- Job: holds a planetary servo gearbox to its machine and forms the fixed gear in which the planets roll.
- Datum: the mounting face, z = 0, with z toward the motor.
- Machine: pilot 60 g6, 18 long, in front of the face; four M5 screws on a 68 circle, their 8.5 mm heads on the motor side.
- Shaft seal 42 x 7 at the front end. Bearing cup 47 x 11.5, its back at z = -8.
- Three planets on radius 15.75: 45 straight teeth, module 0.5, z = 21 to 35. The fixed gear has 108 teeth. The carrier turns at 50 diameter, z = 13 to 41.
- Input housing: seam at z = 54, 68 diameter; spigot 56 x 10 with O-ring; eight M3 screws on radius 31, at 12 and 30 degrees and every quarter turn on.
- Loads: 29 N m peak output; 5.2 kN across at the cup; 2.5 kN across at z = 44.5; 2.4 kN of thrust on the shaft toward the motor, which pulls at the seam through the input housing's screws.
- Holds oil, filled through an M5 plug. 5,000 a year.

The screw heads decide the shape. On a 68 circle they leave 59.5 mm between them, so the neck behind the 6 mm flange is 58, stepping to 59, before it widens to 68 at the seam. Tooth roots at 55.25 leave no room for a separate ring, and the teeth are cut in the housing itself.

At peak the ring's flanks see about 360 MPa, which tempered 42CrMo4 takes without hardening. The piece is forged, turned from both ends, milled and gear-shaped, and its seats are ground. The bore narrows in front of the teeth, so a relief groove 3 mm wide and 55.5 in diameter gives the cutter its run-out.

The wall there is only 1.25 mm. The rear load bends it with 2.5 kN x 27 mm = 67 N m, and over 3,100 mm³ that is 22 MPa. The shaft's thrust, with 1.9 kN that the front taper bearing adds under its load, pulls with 4.3 kN on 223 mm², another 19 MPa. Tempered 42CrMo4 bears the sum of 41 MPa easily. A 20-degree ramp at the rear leads the input housing's O-ring in.

The part in FreeCAD (millimetres):

```python
"""Gear housing. z = 0 is the mounting face; only FRONT_CUP_X and HOUSING_X (that face) are counted from the motor's flange face."""

import math
import FreeCAD as App
import Part
from FreeCAD import Vector


def C(size):
    return "chamfer", size


def R(radius):
    return "round", radius


def polar(radius, angle):
    return radius * math.cos(math.radians(angle)), radius * math.sin(math.radians(angle))


def quartered(x, y):
    return [(x, y), (-y, x), (-x, -y), (y, -x)]


def slope(length, angle):
    return length * math.tan(math.radians(angle))


CLEAR = 110  # a turned diameter that passes outside the flange's corners
TAP_DRILL = {2.5: 2.05, 3: 2.5, 4: 3.3, 5: 4.2, 6: 5, 10: 9}
MODULE, PRESSURE_ANGLE, BACKLASH = 0.5, 20, 0.012  # in each mesh: 2.6 arcmin at the output, and 3.7 with the play of the planets' needle bearings
RING_TEETH = 108
RING_TIP_D, RING_ROOT_D = MODULE * (RING_TEETH - 1.6), MODULE * (RING_TEETH + 2.5)
TAPER_D = 47
CUP_SHOULDER_D = 40
FRONT_CUP_X = -102
CUP_SEAT_D = TAPER_D - 0.03
OUTPUT_SEAL = (22, 42, 7)
HOUSING_X, HOUSING_LENGTH = -94, 54
PILOT_D, PILOT_LENGTH = 60, 18  # 60 g6; masked when the housing is painted
OUT_FLANGE, OUT_FLANGE_T, OUT_FLANGE_R, OUT_CIRCLE, OUT_HOLE = 62, 6, 6, 68, 5.5
NECK_D, BAND_D, BAND_Z, CONE_Z, BARREL_Z, BARREL_D = 58, 59, 24.5, 38.5, 45.5, 68
HOUSING_BORE, RING_Z, RING_WIDTH, RING_RELIEF = 56, 20.5, 15.5, (55.5, 17.5, 3)
OUTPUT_SEAL_Z, FILL_Z = -10.5, 9.4
RAMP_LENGTH, RAMP_ANGLE = 1.7, 20  # leads the O-ring into the bore, ISO 3601-2
HOUSING_SCREWS = [screw for angle in (12, 30) for screw in quartered(*polar(31, angle))]
HOUSING_THREAD, HOUSING_DRILL = 5.5, 6.6
HOUSING_OUTSIDE = [(PILOT_D, -PILOT_LENGTH, C(0.8)), (PILOT_D, 0), (CLEAR, 0), (CLEAR, OUT_FLANGE_T), (NECK_D, OUT_FLANGE_T, R(0.8)), (NECK_D, BAND_Z - 1), (BAND_D, BAND_Z),
                   (BAND_D, CONE_Z, R(8)), (BARREL_D, BARREL_Z), (BARREL_D, HOUSING_LENGTH, C(0.2))]
HOUSING_INSIDE = [(OUTPUT_SEAL[1], -PILOT_LENGTH, C(0.5)), (OUTPUT_SEAL[1], OUTPUT_SEAL_Z), (CUP_SHOULDER_D, OUTPUT_SEAL_Z), (CUP_SHOULDER_D, FRONT_CUP_X - HOUSING_X), (CUP_SEAT_D, FRONT_CUP_X - HOUSING_X),
                  (CUP_SEAT_D, 4), (48, 5), (48, 12.2), (52, 12.2), (52, RING_RELIEF[1]), (RING_RELIEF[0], RING_RELIEF[1]), (RING_RELIEF[0], RING_RELIEF[1] + RING_RELIEF[2]),
                  (RING_TIP_D, RING_RELIEF[1] + RING_RELIEF[2]), (RING_TIP_D, RING_Z + RING_WIDTH, C(0.3)), (HOUSING_BORE, RING_Z + RING_WIDTH),
                  (HOUSING_BORE, HOUSING_LENGTH - RAMP_LENGTH), (HOUSING_BORE + 2 * slope(RAMP_LENGTH, RAMP_ANGLE), HOUSING_LENGTH)]


def broken(corners):
    """A closed outline with its chamfers and rounds laid in: for each corner its point, the ends of its chamfer, or three points of its arc."""
    points = [Vector(corner[0] / 2, 0, corner[1]) for corner in corners]
    laid = []
    for k, (corner, here) in enumerate(zip(corners, points)):
        if len(corner) == 2:
            laid.append([here])
            continue
        kind, size = corner[2]
        back = (points[k - 1] - here).normalize()
        ahead = (points[(k + 1) % len(points)] - here).normalize()
        if kind == "chamfer":
            laid.append([here + back * size, here + ahead * size])
        else:
            half = back.getAngle(ahead) / 2
            reach = size / math.tan(half)
            middle = here + (back + ahead).normalize() * (size / math.sin(half) - size)
            laid.append([here + back * reach, middle, here + ahead * reach])
    return laid


def half_section(corners):
    """The half section in a closed outline of (diameter, z)."""
    laid = broken(corners)
    edges = []
    for corner, following in zip(laid, laid[1:] + laid[:1]):
        if len(corner) == 2:
            edges.append(Part.LineSegment(*corner).toShape())
        elif len(corner) == 3:
            edges.append(Part.Arc(*corner).toShape())
        edges.append(Part.LineSegment(corner[-1], following[0]).toShape())
    return Part.Face(Part.Wire(edges))


def turned(corners):
    return half_section(corners).revolve(Vector(0, 0, 0), Vector(0, 0, 1), 360)


def tapped(size, depth, drill_depth):
    """A hole along -z with its drill's point, tapped to depth and drilled on to drill_depth."""
    drill = TAP_DRILL[size]
    return turned([(0, -drill_depth - slope(drill / 2, 20)), (drill, -drill_depth), (drill, -depth), (size, -depth), (size, 0), (0, 0)])


def tooth_flank(module, teeth, thinner, root_d, tip_d):
    """Three points of an involute flank, from root to tip: (radius, degrees from the tooth's middle)."""
    pitch = module * teeth / 2
    base = pitch * math.cos(math.radians(PRESSURE_ANGLE))

    def involute(radius):
        angle = math.acos(base / radius)
        return math.tan(angle) - angle

    half = (math.pi * module / 2 - thinner) / (2 * pitch) + involute(pitch)
    foot = root_d / 2
    return [(radius, math.degrees(half - involute(radius))) for radius in (foot, 0.55 * foot + 0.45 * tip_d / 2, tip_d / 2)]


def gear_outline(module, teeth, thinner, root_d, tip_d, z):
    """Involute teeth, the first on +X."""
    flank = tooth_flank(module, teeth, thinner, root_d, tip_d)
    foot, step, edges = flank[0][1], 360 / teeth, []
    for k in range(teeth):
        rising = [Vector(*polar(r, k * step - a), z) for r, a in flank]
        falling = [Vector(*polar(r, k * step + a), z) for r, a in flank[::-1]]
        following = Vector(*polar(root_d / 2, (k + 1) * step - foot), z)
        edges += [Part.Arc(*rising).toShape(), Part.LineSegment(rising[-1], falling[0]).toShape(),
                  Part.Arc(*falling).toShape(), Part.LineSegment(falling[-1], following).toShape()]
    return Part.Face(Part.Wire(edges))


flange = Part.makeBox(OUT_FLANGE, OUT_FLANGE, PILOT_LENGTH + BAND_Z, Vector(-OUT_FLANGE / 2, -OUT_FLANGE / 2, -PILOT_LENGTH))
flange = flange.makeFillet(OUT_FLANGE_R, [e for e in flange.Edges if e.BoundBox.ZLength > 1])
blank = flange.fuse(Part.makeCylinder(BARREL_D, HOUSING_LENGTH, Vector(0, 0, BAND_Z)))
part = turned(HOUSING_OUTSIDE + HOUSING_INSIDE[::-1]).common(blank).removeSplitter()

teeth = gear_outline(MODULE, RING_TEETH, -BACKLASH / 2, RING_TIP_D - 0.2, RING_ROOT_D, RING_Z - 1)
part = part.cut(teeth.extrude(Vector(0, 0, RING_WIDTH + 2)))

holes = [Part.makeCylinder(OUT_HOLE / 2, 2 * OUT_FLANGE_T + 2, Vector(x, y, -OUT_FLANGE_T - 1))
         for x, y in quartered(*polar(OUT_CIRCLE / 2, 45))]
screw_hole = tapped(3, HOUSING_THREAD, HOUSING_DRILL)
holes += [screw_hole.translated(Vector(x, y, HOUSING_LENGTH)) for x, y in HOUSING_SCREWS]
holes.append(Part.makeCylinder(2.5, 16, Vector(0, -NECK_D / 2 - 8, FILL_Z), Vector(0, 1, 0)))  # oil filler

result = part.cut(holes)
Part.show(result)
```
